Across the front of a gas grill's firebox we need one support for both the cooking grates and the flame tamers below them. Datum: x from the middle, y from the front wall's inner face toward the back, z from the burners' axes.

The side liners stand at x = ±338. Four burners, 25 mm in diameter, lie at x = ±84 and ±252. They pass the front wall through openings 32 wide, from z = −13 to +35, and are tilted up there when they are taken out.

Each tamer lies over a burner. Its end is 18 from the wall, and its two flat feet, at z = 25, lie 70 to 82 either side of the burner's axis. The grates stand on 8 mm cross rods at y = 9, with undersides at z = 73. With food they put about 100 N on this support.

It gets to 300 °C, with fat and salt. 300 a year, please.

One bent channel does both jobs: the grates lie on its top lip and the tamers on its foot. It is 1.2 mm stainless 304 for heat and salt, laser cut, bent twice, and welded to the wall by its web.

It is 672 mm long, which leaves 2 mm to each liner. The lip is 16 mm wide, so the rods at y = 9 lie well on it. Their load bends it very little: 100 / 672 × 8 / (1.2² / 6) = 5 MPa. The foot reaches 42 mm, and so overlaps the tamers by 24.

The burners need room to tilt. At each one a notch 36 mm wide goes through the foot and 11 mm up the web, level with the top of the wall's opening. The notch ends 18 mm from the burner's axis, well short of the tamer's feet at 70. Above the notches 38 mm of web stay whole.

The part in OpenSCAD (millimetres):

```openscad
// Front ledge. Here z = 0 lies 82.1 mm above the burners' axes; x and y are the brief's.

$fn = 96;

SKIN = 1.2;
DECK = 7;
LINER_X = 338;
PANEL_TILT = 15;
KNOB_Z = -73;
BURNER_PITCH = 168;
BURNER_X = [for (k = [0:3]) BURNER_PITCH * (k - 1.5)];
BURNER_D = 25;
PORTAL_W = 32;
PORTAL_H = 48;
PORTAL_DROP = BURNER_D / 2 + 0.5;
LEDGE_Z = -57;
LEDGE_W = 42;
LEDGE_LIP = 16;
ROD_D = 8;

BURNER_Z = KNOB_Z - (SKIN + 34) * sin(PANEL_TILT);  // in line with the gas valve's nozzle, which runs level from 34 mm behind the tilted control panel

eps = 0.01;

function arc(centre, r, from, to, steps = $fn / 4) = [
    for (i = [0:steps])
        let (a = from + (to - from) * i / steps)
        centre + r * [cos(a), sin(a)]
];

// Grates lie on its lip, tamers on its foot
module ledge() {
    top = DECK - 2 * ROD_D;
    low = LEDGE_Z - SKIN;
    // each bend's inner and outer arcs share a centre
    top_bend = [2 * SKIN, top - 2 * SKIN];
    low_bend = [2 * SKIN, low + 2 * SKIN];

    rotate([90, 0, 90])
        linear_extrude(height = 2 * (LINER_X - 2), center = true)
            polygon(concat(
                [[LEDGE_LIP, top]],
                arc(top_bend, 2 * SKIN, 90, 180),
                arc(low_bend, 2 * SKIN, 180, 270),
                [[LEDGE_W, low], [LEDGE_W, low + SKIN]],
                arc(low_bend, SKIN, 270, 180),
                arc(top_bend, SKIN, 180, 90),
                [[LEDGE_LIP, top - SKIN]]
            ));
}

// the burners lift out here
module portals() {
    for (x = BURNER_X)
        translate([x - (PORTAL_W + 4) / 2, -LEDGE_W, BURNER_Z - PORTAL_DROP])
            cube([PORTAL_W + 4, 2 * LEDGE_W + eps, PORTAL_H]);
}

difference() {
    ledge();
    portals();
}
```
